Each drilling machine has two of these in its holding magnet, so we need 4,000 a year. The bobbin carries 2,900 turns of 0.315 mm copper wire and insulates them from the magnet's steel, on a 230 V supply.

The steel pole is 72 mm across and stands in a round pocket, 100 mm across and 38 deep, that opens downward. Take the pocket's floor as datum: the bobbin lies against it. Resin is then poured round the coil until it stands 37.5 mm from that floor. It must fill the gap round the coil and cover the bobbin's lower end.

The taped coil may measure 97 mm outside. Its sleeved start comes from the innermost layer. It has to leave without crossing the turns or touching steel, toward a lead slot beside the pocket. The only load is the pull of the wire during winding.

The wire needs 2,900 x 0.078 = 226 mm² of bare copper. Between a tube of 75.6 mm and the coil's 97 mm there are 10.7 mm, and between the flanges about 32, so the copper fills two thirds of the room. That is tight: with the thinner grade of enamel the wire measures about 0.34 mm, and 31 layers of 94 turns take up to 31 x 0.34 = 10.5 mm. The coil must therefore be wound in neat layers; wound at random, it would grow past 97 mm.

Glass-filled PBT keeps its shape under the winding's pull, and the V0 grade puts itself out, which suits a part on mains voltage. It is injection moulded. The bore opens from 72.4 to 73.2 mm to release the core, which leaves a wall of 1.6 mm at one end and 1.2 at the other. The flanges thin from 1.6 to 1.1 mm toward the rim, so that the two jaws between them can draw outward.

At 98.5 mm across, the flanges leave the resin 0.75 mm to the pocket's wall. A height of 35 mm leaves 2.5 mm of resin underneath. The wire's start runs out through a slot in that lower flange, so it lies in resin and away from the steel.

The part in build123d (millimetres):

```python
"""Bobbin, the way up it stands in the magnet: z = 0 is its lower end, and z = 35 lies against the pocket's floor."""

from build123d import *

CUT = Mode.SUBTRACT
MOULD_FILLET = 0.8
POLE_D = 72
BOBBIN_H = 35
BOBBIN_WALL = 1.6
BOBBIN_RIM = 1.1
BOBBIN_D = 98.5
BOBBIN_BORE, BOBBIN_MOUTH = POLE_D + 0.4, POLE_D + 1.2


def outline(plane, *corners):
    """A polygon of (u, v) or (u, v, corner radius)."""
    points = [c[:2] for c in corners]
    if sum(a[0] * b[1] - b[0] * a[1] for a, b in zip(points, points[1:] + points[:1])) < 0:
        points.reverse()
    with BuildSketch(plane) as sketch:
        Polygon(*points, align=None)
        for u, v, r in (c for c in corners if len(c) > 2):
            fillet(sketch.vertices().sort_by_distance((u, v, 0))[0], r)
    return sketch.sketch


def rounded(r, *corners):
    return [(*corner, r) for corner in corners]


def turned(*profile, mode=Mode.ADD):
    """A closed profile of (diameter, z) or (diameter, z, corner radius), turned about z."""
    revolve(outline(Plane.XZ, *((p[0] / 2, *p[1:]) for p in profile)), Axis.Z, mode=mode)


def coil_room():
    """The section between the bobbin's drafted flanges."""
    tube = BOBBIN_BORE + 2 * BOBBIN_WALL
    return (BOBBIN_D, BOBBIN_RIM), *rounded(MOULD_FILLET, (tube, BOBBIN_WALL), (tube, BOBBIN_H - BOBBIN_WALL)), (BOBBIN_D, BOBBIN_H - BOBBIN_RIM)


with BuildPart() as bobbin:
    turned((BOBBIN_MOUTH, 0), (BOBBIN_D, 0), *coil_room(), (BOBBIN_D, BOBBIN_H), (BOBBIN_BORE, BOBBIN_H))
    root, rim = BOBBIN_BORE / 2 + BOBBIN_WALL + 0.5, BOBBIN_D / 2
    extrude(outline(Plane.XY, (-1, root), (1, root), (2, rim), (-2, rim)), BOBBIN_WALL, mode=CUT)  # the winding's sleeved start comes out here, in the resin and away from the steel

result = bobbin.part
```
